The bone of a dragon's swaying tail.

- Datum: the upright pivot pin's axis, at the height where the tail joins it; x to the rear, y to the right, z up.
- The pin's head is 40 mm in diameter and can be bored across.
- Soft foam 140 to 160 mm thick surrounds the bone. Its middle passes (249, 0, -56), (449, -69, -46), (359, -259, -20), (89, -381, -2) and (59, -543, 20).
- A thick foam blade follows, about 180 × 160 mm at its fullest, whose middle passes (265, -792, 268) and rises to its tip at (333, -867, 352). It needs support for most of its length.
- Load: 150 N downward at the bone's end, and 8 kg of tail.
- Sways ±15°, 15 times a minute.
- 20 a year.

A single bent tube can follow the whole curl, so there are no joints to weld along it. I use 30 × 2 mm S355.

At the pin it starts straight and runs through the cross bore, standing 4 mm out at the front, so it can be welded on both sides of the head. The load hangs 0.81 m from the pin: 122 N m, plus about 39 N m for the tail's own weight. Over 1,155 mm³ that is 140 MPa, if all of it bends the tube. At the pin most of it twists the tube instead, which stresses the steel less, so the sum errs on the safe side.

Behind the pin, two bends of 60 mm radius drop the tube by 56 mm to the middle of the foam. The curl then takes bends of 105 mm radius, 3.5 times the diameter. The tube may cut the corners of the foam's middle line, since 70 mm or more of foam lies round that line. A last bend turns it up into the blade, where it ends at about (245, -773, 244), short of the blade's soft tip.

CAD program (CadQuery, mm):

```python
"""Tail tube. The brief's datum lies at (511, 0, 288) here; the axes point the same way."""

import math
import cadquery as cq

TAIL_PIVOT = (511, 0, 325)
CURL_START, CURL_ROLL = (760, 0, 232), 8  # the tail's curl lies in a slightly tilted plane
CURL_ROWS = [(0, 0, 80), (110, 4, 77), (200, 70, 75), (205, 180, 72), (110, 262, 71), (-40, 318, 70), (-160, 385, 70), (-212, 470, 70), (-190, 548, 70)]  # x, z, radius
TUFT_ROLL = -30
TUFT_TUBE = [(45, 0), (300, 218)]
POST_TOP = 350
PLATE = 8
KEEL_Z = POST_TOP + 2 * PLATE
HUB_L = 64
SEAT_L = 12
BEARINGS = {"6005": (25, 32, 12), "6204": (20, 28.6, 14)}  # bore, outside of the inner ring, width
TAIL_DROP = 40
TAIL_TUBE = 30
TUBE_WALL = 2
CURL_PATH, CURL_LAST_LEG = [(200, 0), (225, 225)], 166


def at(place, x=0, y=0, z=0):
    return (place * cq.Location((x, y, z))).toTuple()[0]


CURL = cq.Location(CURL_START, (1, 0, 0), 90 - CURL_ROLL)  # Y up


def end_of(rows):
    """The place at a limb's end: X along the limb, Z toward its belly."""
    (x0, z0, _), (x1, z1, _) = rows[-2:]
    dx, dz = x1 - x0, z1 - z0
    return cq.Location(cq.Plane(origin=(x1, 0, z1), xDir=(dx, 0, dz), normal=(dz, 0, -dx)))


TUFT = CURL * end_of(CURL_ROWS) * cq.Location((0, 0, 0), (1, 0, 0), 90 + TUFT_ROLL)


def bent_path(corners, radii):
    """Straights and bends through corners."""
    corners = [cq.Vector(*c) for c in corners]
    edges, last = [], corners[0]
    for a, b, c, r in zip(corners, corners[1:], corners[2:], radii):
        u, v = (b - a).normalized(), (c - b).normalized()
        reach = r * math.tan(u.getAngle(v) / 2)
        start, end = b - u * reach, b + v * reach
        edges += [cq.Edge.makeLine(last, start), cq.Edge.makeTangentArc(start, u, end)]
        last = end
    return cq.Wire.assembleEdges([*edges, cq.Edge.makeLine(last, corners[-1])])


PIN_STACK = HUB_L - 2 * SEAT_L + 2 * BEARINGS["6204"][2]
TAIL_HUB_Z = KEEL_Z - PLATE / 2

z = TAIL_HUB_Z - PIN_STACK / 2 - TAIL_DROP
start = (TAIL_PIVOT[0] - 24, 0, z)
path = bent_path(
    [
        start,
        (TAIL_PIVOT[0] + 56, 0, z),
        at(CURL, -90),
        *(at(CURL, x, 0, y) for x, y in CURL_PATH),
        at(TUFT, -CURL_LAST_LEG),
        *(at(TUFT, x, 0, y) for x, y in TUFT_TUBE),
    ],
    [60, 60, *[105] * 4],
)
d = TAIL_TUBE
wall = TUBE_WALL

result = (
    cq.Workplane("YZ", origin=start)
    .circle(d / 2)
    .circle(d / 2 - wall)
    .sweep(path)
)
```
